- The job: a push key on a toy robot's chest, worked by a child's thumb, that passes the press to a switch inside.
- Datum: the key's axis, and a shoulder inside the chest wall. Distances count inward from the shoulder.
- Chest wall: bore 6.8 mm, from the shoulder out to the surface about 2 mm in front of it. Behind the shoulder the bore is 8.8 mm.
- A trim ring on the chest ends 4 mm above the axis; its edge stands 5.9 mm in front of the shoulder.
- Switch: a 3.5 mm round stem on the axis, its tip 7.6 mm behind the shoulder. It travels 0.3 mm and springs back by itself.
- A speaker's clamp passes 3.4 mm above the axis, from 4.8 mm behind the shoulder inward.
- The key must not come out when pulled, nor hold the switch down at rest.
- 200,000 a year.

One ABS moulding does it, since the switch brings its own return spring. The head is 6.5 mm across in the 6.8 mm bore and stands nearly 2 mm proud of the chest, more than the 0.3 mm stroke, so a thumb can press it home. The edge of the trim ring stands 1.9 mm farther out than the key, but a round, soft thumb tip still reaches the key from a little below: resting on that edge, a tip of about 7 mm radius gets 2.2 mm deep, enough for the stroke too, 5.1 mm from the edge. That is 1.1 mm below the key's axis, well on the head.

An 8.3 mm flange behind the shoulder keeps the key from being pulled out. With the key touching the stem, the flange sits 0.4 mm clear of the shoulder, so tolerances can't preload the switch.

From the hollow head a flat blade, 4.4 x 1.4 mm at its root, runs back to the stem. It is wider than the stem, and thin enough to pass 2.8 mm below the speaker's clamp. Nothing keeps the round key from turning, but however it is turned, the blade clears the clamp by 1.2 mm while the key sits straight. A press off the axis tilts it: with play of 0.2 mm a side at the chest's surface and 0.25 mm at the flange's back, 3.4 mm apart, the blade's tip can rise 1.1 mm, which still leaves 0.2 mm. The hollow keeps the head's side wall near 1.2 mm, which limits sink marks on the visible face. The blade can still leave one: its 1.4 mm root stands on a face 1.5 mm thick, over 90% of it where about 60% is usual. A matt texture on the face hides a shallow sink. The gate is on a flat of the flange, 3.6 mm from the axis, where its stub can't rub in the bore.

The part in CadQuery (millimetres):

```python
"""Power key. Its axis is y, which runs inward, and z is up; the chest wall's shoulder is at y = -17.2."""

import cadquery as cq

DRAFT = 1
KEY_D = 6.5
KEY_TOP = -21.2
KEY_FLANGE = -16.8
TACT_H = 5
KEY_FLAT = 3.6  # on the key's flange: it keeps the gate's vestige off the bore
MAIN_Y = -4.6


key = (
    cq.Workplane("XY")
    .polyline([
        (0, KEY_TOP), (KEY_D / 2 - 0.1, KEY_TOP + 0.3), (KEY_D / 2, KEY_FLANGE), (KEY_D / 2 + 0.9, KEY_FLANGE), (KEY_D / 2 + 0.9, KEY_FLANGE + 1),
        (2.1, KEY_FLANGE + 1), (2, KEY_TOP + 1.5), (0, KEY_TOP + 1.5),
    ])
    .close()
    .revolve(360, (0, 0), (0, 1))
    .edges("%CIRCLE").edges("<Y").fillet(0.7)
)

blade = (
    cq.Workplane("ZX", origin=(0, KEY_TOP + 1, 0))
    .rect(1.4, 4.4)
    .extrude(MAIN_Y - TACT_H - (KEY_TOP + 1), taper=DRAFT)
)

flat = cq.Workplane("XY", origin=(0, 0, KEY_FLAT)).rect(100, 100).extrude(KEY_D - KEY_FLAT)

result = key.union(blade).cut(flat)
```
